Fixed blade rows of thin sheet alternate with spinning ones in a vacuum pump. Each of these rings carries one fixed row above another. Measure heights from the top of the lower sheet.
- Sheets: 0.6 mm thick, 105.1 mm outside, each in two loose halves. Their rims are solid outside 100.8 mm.
- The next sheet's underside lies at 7.2 mm.
- Rotor blades 100 mm across spin inside the ring at 60,000 rpm and must not touch it.
- The part under the lower sheet offers a round seat, 105.44 mm across and 1.8 mm high. The ring above centres on the same kind of seat, with a 105.5 mm skirt reaching 1.5 mm below its sheet.
- An aluminium housing, at least 108 mm inside, slides down over the stack.
- A spring clamps the stack with 950 to 1,850 N.
- High vacuum.
- Five a pump, 7,500 a year.

Height is what matters here: five of these rings add up, and the fixed rows must stay clear of the spinning ones. Each is turned from 6061-T6 tube, with both seats and both centring diameters cut in one chucking so that they stay parallel and concentric. The aluminium stays bare.

The bore is 101.2 mm, 0.6 mm clear of the blade tips. It leaves a band 1.95 mm wide to grip the sheet's rim, and 1,850 N on those 632 mm² is 2.9 N/mm².

Below, a skirt with a 105.5 mm bore surrounds the two halves and reaches 1.5 mm onto the seat beneath, so the rings centre one another. The seat is 1.8 mm high. The 0.3 mm left over keeps the skirt from bottoming before the sheet is clamped. A skirt wall of 1.2 mm brings the outside to 107.9 mm, which slides into the housing with at least 0.05 mm all round.

The model, in build123d:

```python
"""Short spacer."""

from build123d import *

EDGE = 0.3
ROTOR_Z = 176
BLADE_GAP = 0.8
ROWS = [  # root diameter, height, angle at the tip, blades, gap below
    (56, 4, 40, 36, 7),
    (54, 4, 40, 36, 7),
    (54, 3.4, 30, 36, 4.4),
    (62, 3.4, 20, 32, 4.4),
    (62, 3.4, 20, 32, 4.4),
    (72, 3.4, 16, 30, 4.4),
    (72, 3.4, 16, 30, 4.4),
    (82, 3.4, 16, 30, 0.6)]
ROW_TOPS = [sum(row[1] + row[4] for row in ROWS[:i]) for i in range(len(ROWS) + 1)]
SHEET = 0.6
STATOR_ZS = [ROTOR_Z - top + BLADE_GAP for top in ROW_TOPS[-2:0:-1]]  # from the lowest up
FLAT_ZS, STEEP_ZS = STATOR_ZS[:5], STATOR_ZS[5:]
SHORT_SPACER, TALL_SPACER = (zs[1] - zs[0] - SHEET for zs in (FLAT_ZS, STEEP_ZS))
SPACER_BORE = 101.2
NEST_D = 105.5
SKIRT_WALL = 1.2
NEST_L = 1.5
LAND_H = 1.8
NEST_PLAY = 0.06


def half_section(*corners):
    """The face that is revolved about z. A corner is (diameter, z) or (diameter, z, chamfer)."""
    points, outline = [Vector(c[0] / 2, 0, c[1]) for c in corners], []
    for i, (corner, p) in enumerate(zip(corners, points)):
        neighbours = points[i - 1], points[(i + 1) % len(points)]
        outline += [p + (q - p).normalized() * corner[2] for q in neighbours] if corner[2:] else [p]
    return Face(Wire.make_polygon(outline))


def land(outside, nest, inside, z):
    """Corners of the raised seat that carries a stator's rim and centres the ring above, going inward."""
    return [(outside, z - LAND_H, EDGE), (nest - NEST_PLAY, z - LAND_H), (nest - NEST_PLAY, z), (inside, z)]


def skirt(inside, nest, rim):
    """Corners of a ring's underside, over a stator's rim of that thickness, going outward."""
    return [(inside, 0), (nest, 0), (nest, -rim - NEST_L, EDGE), (nest + 2 * SKIRT_WALL, -rim - NEST_L, EDGE)]


height = SHORT_SPACER
inside = SPACER_BORE
nest = NEST_D
rim = SHEET

with BuildPart() as ring:
    revolve(half_section(*skirt(inside, nest, rim), *land(nest + 2 * SKIRT_WALL, nest, inside, height)), Axis.Z)

result = ring.part
```
